Two of these hook the hinge end of a server bezel into its rack ear, which makes 200,000 a year.

The ear's hole takes a flat blade 2 mm wide and 1.5 mm thick and is 6 mm deep. The blade projects from the end face of a die-cast zinc cap. The ear's face lies 1.2 to 2.0 mm from that end face, and at least 2.5 mm of blade must stay in the hole. Inside the cap, solid zinc is available 7 mm deep and 6 mm wide round the blade.

The bezel is put in at an angle and swung home, so the blade has to enter tilted. A 100 N pull on this end loads the two blades across their thickness; in the worst case one takes it all. The blade must never work loose from the zinc.

A 100 N load at the tip of a single blade sets the material. Standing out 5.5 mm, the blade sees 100 x 5.5 / (2 x 1.5² / 6) = 733 MPa, or half that when both share. Cast zinc would break, so the pin is hardened spring steel, blanked from 1.5 mm strip and blackened.

The 5.5 mm leaves 3.5 mm in the hole when the ear is at its farthest.

The other 5.5 mm is cast into the cap. Its inner end widens to a 4 mm T-head, 2.4 mm long, with sloping shoulders back to the 2 mm blade. The zinc closes round the head and holds it against being pulled out, without a screw or press fit.

All corners have 0.6 mm radii. At the tip they help the blade find its hole, and in the cap they avoid sharp notches in the zinc.

The model, in FreeCAD:

```python
"""Fixed pin."""

import FreeCAD as App
import Part
from FreeCAD import Vector

PIN_W = 2
PIN_T = 1.5
FIXED_PIN_OUT = 5.5
CUT_R = 0.6
FIXED_PIN_IN = 5.5
ANCHOR_L = 2.4
ANCHOR_W = 4


def fixed_pin_outline():
    """Below x = 0 it is cast into the cap, and its T-head anchors it."""
    neck = ANCHOR_L - FIXED_PIN_IN
    half = [(-FIXED_PIN_IN, ANCHOR_W / 2), (neck, ANCHOR_W / 2), (neck + ANCHOR_W / 4, PIN_W / 2), (FIXED_PIN_OUT, PIN_W / 2)]
    return [*((x, -y) for x, y in half), *half[::-1]]


points = [Vector(x, y, 0) for x, y in fixed_pin_outline()]
outline = Part.makePolygon(points + points[:1])
pin = Part.Face(outline).extrude(Vector(0, 0, PIN_T))
upright_edges = [e for e in pin.Edges if e.BoundBox.ZLength > PIN_T / 2]
pin = pin.makeFillet(CUT_R, upright_edges)

result = pin
Part.show(result)
```
